Loose small parts are cleaned in our plasma chamber, and one that is swept into the pump port could hold the isolation valve open. Put a screen in the port that stops anything over 4 mm.

The port is in the chamber's 6061 rear plate. From the plate's inner face it is 25 mm wide for 6 mm, then 22 mm wide to the outside. The screen must not stand out into the chamber.

The pump draws 8.5 m³/h through it, so keep it as open as you can. If work covers the screen while the chamber is still full of air, the atmosphere pushes it toward the pump with up to 50 N. It meets oxygen plasma and the warm wall, up to 100 °C. Nothing may come loose in the vacuum. Yearly need: 150.

A plain drilled disc does this job without screws that could work loose. It is turned from 6061 and drilled on the mill. It measures 25.06 mm across, so it is pressed into the 25 mm bore with 0.06 mm of interference. Plate and disc are the same alloy and grow alike, so the fit holds when the wall is warm. A 0.5 mm chamfer leads it in.

At 6 mm thick it fills the step and lies flush with the wall. The 1.5 mm shoulder behind it takes the 50 N.

The holes are 3.5 mm wide, below the 4 mm limit. Nineteen of them at 4.5 mm pitch leave 1 mm webs and give 19 x 9.6 = 183 mm² of opening. The outermost reach a circle of 21.5 mm, just inside the 22 mm port, so the shoulder covers none of them. Another ring of holes would end behind it.

The part in CadQuery (millimetres):

```python
"""Port screen."""

import math
import cadquery as cq

LEAD_IN = 0.5  # chamfer on what is pressed in or piloted
SCREEN_D = 25
SCREEN_T = 6
SCREEN_HOLE = 3.5
SCREEN_PITCH = 4.5
SCREEN_PRESS = 0.06


def staggered(width, length, pitch):
    """Centres of a 60 degree pattern that fills a rectangle about the origin."""
    rise = pitch * math.sin(math.radians(60))
    rows, halves = int(length / 2 / rise), int(width / pitch)
    return [(i * pitch / 2, k * rise) for k in range(-rows, rows + 1) for i in range(-halves, halves + 1) if (i + k) % 2 == 0]


SCREEN_HOLES = [p for p in staggered(SCREEN_D, SCREEN_D, SCREEN_PITCH) if math.hypot(*p) < 2.1 * SCREEN_PITCH]

screen = (
    cq.Workplane("XY")
    .circle((SCREEN_D + SCREEN_PRESS) / 2)
    .extrude(SCREEN_T)
    .faces(">Z")
    .edges()
    .chamfer(LEAD_IN)
    .faces(">Z")
    .workplane(origin=(0, 0, SCREEN_T))
    .pushPoints(SCREEN_HOLES)
    .hole(SCREEN_HOLE)
)

result = screen
```
